Wanted: the outer arm of a folding drone, between hinge and rotor, 8,000 a year. Weight matters, and so does the price of a spare.

Its outside must be 40 mm round, to suit the hinge's trough, its lock sleeve and the motor clamp. The plugs at both ends will be made to your bore. Measure from the inner end. The tube ends at 400 mm; the rotor's axis is at 355 mm and lifts with up to 140 N. The hinge holds the tube over the first 47 mm.

Openings: a vertical 5 mm dowel right through at 26 mm, 2.2 mm off centre toward the pivot; a 20 mm round hole on top at 207 mm for a cable seal; M3 screw tips from both sides at 312, 362 and 394 mm, which set the rotor upright. Power cables run inside. Spray chemicals wet the outside.

A straight round arm is best bought as tube. It is 6061-T6, sawn to 400 mm, drilled in one jig so that hinge and rotor line up, and anodised against the spray.

The wall is 1 mm, which gives 132 g. Two places decide whether that is enough. At the dowel the moment is 140 × 0.329 = 46 N m, and the 5.1 mm holes lie at top and bottom, where bending is worst. The section modulus there is about 970 mm³, so the stress is 47 MPa, even if the plug inside carries nothing. At the 20 mm cable hole the moment has dropped to 21 N m. With a sixth of the ring gone, the stress is about 30 MPa. The alloy yields at about 275 MPa.

The side holes are 3.1 mm, a close fit on the M3 tips, since they set the rotor's angle. They lie at mid-height, where lift hardly stresses the wall.

The part in build123d (millimetres):

```python
"""Outer tube. x counts from the hinge, so the tube's inner end lies at x = 10; z is up, and the pivot is on the -y side."""

import math
from functools import cache
from build123d import *

MOTOR_S = 365  # hinge to rotor
ARM_D = 40
OUTER_WALL = 1
OUTER_FROM = 10
OUTER_L = 400
KEY_D = 5
KEY_AT = (36, -2.2)
WIRE_HOLE_X = -148
WIRE_HOLE_D = 20
MOUNT_SCREW_XS, LAMP_SCREW_X = (-43, 7), 39  # their tips stand in holes of the tube, and set the rotor upright
ADD = Mode.ADD
CUT = Mode.SUBTRACT


def tan(degrees):
    return math.tan(math.radians(degrees))


def rod(a, b, d, draft=0, mode=ADD):
    """A round from a to b, narrowing by the draft angle."""
    way = Vector(b) - Vector(a)
    plane = Plane(a, z_dir=way)
    return add(Solid.make_cone(d / 2, d / 2 - way.length * tan(draft), way.length, plane) if draft else Solid.make_cylinder(d / 2, way.length, plane), mode=mode)


def posts(spots, z0, z1, d, draft=0, mode=ADD):
    with Locations(*[tuple(p[:2]) for p in spots]):
        rod((0, 0, z0), (0, 0, z1), d, draft, mode)


def holes(spots, z0, z1, d, draft=0):
    posts(spots, z0, z1, d, draft, CUT)


@cache
def make_outer_tube():
    with BuildPart() as arm:
        rod((OUTER_FROM, 0, 0), (OUTER_FROM + OUTER_L, 0, 0), ARM_D)
        rod((OUTER_FROM, 0, 0), (OUTER_FROM + OUTER_L, 0, 0), ARM_D - 2 * OUTER_WALL, mode=CUT)
        holes([KEY_AT], -ARM_D, ARM_D, KEY_D + 0.1)
        holes([(MOTOR_S + WIRE_HOLE_X, 0)], 0, ARM_D, WIRE_HOLE_D)  # for the cable seal; the power cables' connector is drawn through it
        for x in (*MOUNT_SCREW_XS, LAMP_SCREW_X):
            rod((MOTOR_S + x, -ARM_D, 0), (MOTOR_S + x, ARM_D, 0), 3.1, mode=CUT)
    return arm.part


result = make_outer_tube()
```
